We need the brake disc for the upright turning joint of a hand-guided lifting arm. It is fixed to the top face of a steel housing, 159 mm outside and 125 inside, with six M6 threads on a 142 mm circle. A lip seal of 125 mm outside diameter lies flush in that face and must not creep out. A 100 mm shaft collar turns in the middle.

The turning post, 159 mm across, begins 8 mm above the housing's face. It carries a floating caliper that squeezes the disc between two round linings of 28 mm, centred 148 mm from the axis. They press with 2,800 N at a friction of 0.4 on dry steel. The caliper's throat closes at a radius of 168 mm. Indoor workshop; 120 discs a year.

The disc is a flat ring, so it is laser-cut from 6 mm S235. That thickness leaves 2 mm under the turning post, which is why the six screws are countersunk flush.

The linings reach out to 148 + 14 = 162 mm. A 330 mm disc ends at 165, 3 mm beyond them and 3 mm short of the caliper's throat. The 120 mm bore clears the shaft collar by 10 mm all round and still covers the seal's outer 2.5 mm, so the disc keeps the seal in.

Braking torque is 2 × 0.4 × 2,800 × 0.148 = 331 N·m, or about 780 N on each screw at 71 mm radius. The caliper floats, so it does not bend the disc. Zinc protects the steel, but bedding in must wear it off the track, because the linings' friction is given for dry steel.

CAD program (CadQuery, mm):

```python
"""Slew disc."""

import cadquery as cq

CLEAR = {4: 4.5, 5: 5.5, 6: 6.6, 8: 9, 10: 11, 16: 18}
SINK = {4: 9, 6: 13.4}  # heads of ISO 10642
DISC_T = 6
SLEW_DISC_D = 330
SLEW_DISC_HOLE = 120
SLEW_DISC_PCD = 142
SLEW_DISC_SCREWS = 6


result = (
    cq.Workplane("XY")
    .circle(SLEW_DISC_D / 2)
    .circle(SLEW_DISC_HOLE / 2)
    .extrude(DISC_T)
    .faces(">Z")
    .workplane(origin=(0, 0, DISC_T))
    .polarArray(SLEW_DISC_PCD / 2, 0, 360, SLEW_DISC_SCREWS)
    .cskHole(CLEAR[6], SINK[6], 90)
)
```
